Dust and fingers must be kept out of the opening above a belt pulley, with a part that comes off by hand for inspection. The opening is a 35 mm wide slot in the top of a 100 mm long housing; measured from the housing's outer end and underside, its round end lies 9.5 mm in, and the top is flat at 94 mm from 50 mm inward, falling outward in a 120 mm arc. Each slot wall has a groove 1 mm deep from 82.5 to 85.5 mm up, centred 75 mm in, 16 mm long at full depth and running out in 10 mm arcs, and a cross notch 2 mm wide, 39 mm long over its round ends and 4.5 mm deep lies 58 mm in. At the inner end the belt enters with its back 73 mm up, in a 37 mm wide channel in the top of a beam 76 mm high, and a slide stops 8 mm from the housing. Indoor use, inside a guarded machine frame, 1,200 a year.

At 1,200 a year a mould pays, and ABS is springy enough for snap legs. The shell is 2.5 mm thick and 40 mm wide, so it overlaps the slot's straight sides by 2.5 mm each, and it follows the housing's arc. Round the slot's end its nose is half an ellipse, and the overlap falls to 0.8 mm at the least.

Two legs, 16 mm wide and 1.5 mm thick, carry 0.6 mm barbs that catch 0.5 mm behind the groove edges. Their backs slope at 45°, so a pull releases them without a tool. The barbs are undercuts, and the mould needs two slides to free them.

The grooves don't locate the cover lengthwise. A 1.6 mm rib in the 2 mm notch does, with 0.2 mm of play each way. The rib is 36.8 mm long, because the notch's round ends would leave the corners of a 37.8 mm rib only 0.1 mm. At the inner end a 2 mm lip hangs to 78 mm, which closes the belt's entry from there up, yet clears the belt by 5 mm and the stopped slide by 5.6 mm. It stands 0.4 mm off the housing's end, because a lip that touched it would leave the rib no play outward. Lip and rib have 1° of draft.

The model, in CadQuery:

```python
"""Cover."""

import math
import cadquery as cq

PULLEY_X = 50
HOUSING_L, HOUSING_H, CROWN_R = 100, 94, 120
BELT_POCKET_W = 35
CATCH_X = 75
CATCH_L = 16
CATCH_Z = 82.5
CATCH_H = 3
COVER_W, COVER_T, COVER_TIP, COVER_NOSE, COVER_LIP_T, COVER_LIP_Z = 40, 2.5, 5, 32, 2, 78
COVER_LIP_GAP = 0.4                             # to the housing's end, so that only the rib stops the cover
LEG_T, LEG_PLAY, BARB, DRAFT = 1.5, 0.1, 0.6, 1
RIB_X, RIB_T, RIB_H, RIB_L = 58, 1.6, 4, 36.8                   # stop rib across the cover, clear of its notch's round ends


def tan(degrees):
    return math.tan(math.radians(degrees))


def crown(lift, end):
    """Side view of all that lies under the housing's arched top, raised by lift."""
    r, centre_z = CROWN_R + lift, HOUSING_H - CROWN_R
    outer = (0, centre_z + math.sqrt(r ** 2 - PULLEY_X ** 2))
    half = math.asin(PULLEY_X / r) / 2
    middle = (PULLEY_X - r * math.sin(half), centre_z + r * math.cos(half))
    return (
        cq.Workplane("XZ")
        .moveTo(*outer)
        .lineTo(0, 0)
        .lineTo(end, 0)
        .lineTo(end, HOUSING_H + lift)
        .lineTo(PULLEY_X, HOUSING_H + lift)
        .threePointArc(middle, outer)
        .close()
    )


def cover_leg(side):
    """Section of one snap leg, as (y, z) about the belt's centre. The barb's 45 degree back bears on the groove's edge, and lets go when pulled."""
    face, top, root = BELT_POCKET_W / 2 - LEG_PLAY, HOUSING_H + 1, CATCH_Z + CATCH_H + LEG_PLAY
    tip = CATCH_Z + 0.2
    return [(side * y, z) for y, z in ((face, top), (face, root), (face + BARB, root - BARB), (face + BARB, root - BARB - 0.5), (face - 0.2, tip),
                                       (face - LEG_T + (top - tip) * tan(DRAFT), tip), (face - LEG_T, top))]


def drafted_wall(x, thickness, width, height):
    """A wall that hangs from the cover's underside and narrows downwards."""
    less = 2 * height * tan(DRAFT)
    return (
        cq.Workplane("XY", origin=(x, 0, HOUSING_H))
        .rect(thickness, width)
        .workplane(offset=-height)
        .rect(thickness - less, width - less)
        .loft(ruled=True)
    )


end, nose = HOUSING_L + COVER_LIP_GAP + COVER_LIP_T, COVER_TIP + COVER_NOSE

plan = (
    cq.Workplane("XY")
    .moveTo(nose, -COVER_W / 2)
    .lineTo(end, -COVER_W / 2)
    .lineTo(end, COVER_W / 2)
    .lineTo(nose, COVER_W / 2)
    .ellipseArc(COVER_NOSE, COVER_W / 2, 90, 270)
    .close()
    .extrude(2 * HOUSING_H)
)
cover = (
    crown(COVER_T, end).extrude(COVER_W, both=True)
    .cut(crown(0, end).extrude(COVER_W, both=True))
    .intersect(plan)
)
# Lip over the belt's way in
cover = cover.union(drafted_wall(end - COVER_LIP_T / 2, COVER_LIP_T, COVER_W, HOUSING_H - COVER_LIP_Z))
# Rib that stops it along the axis
cover = cover.union(drafted_wall(RIB_X, RIB_T, RIB_L, RIB_H))
for side in (-1, 1):
    leg = cq.Workplane("YZ", origin=(CATCH_X, 0, 0)).polyline(cover_leg(side)).close().extrude(CATCH_L / 2, both=True)
    cover = cover.union(leg)

result = cover
```
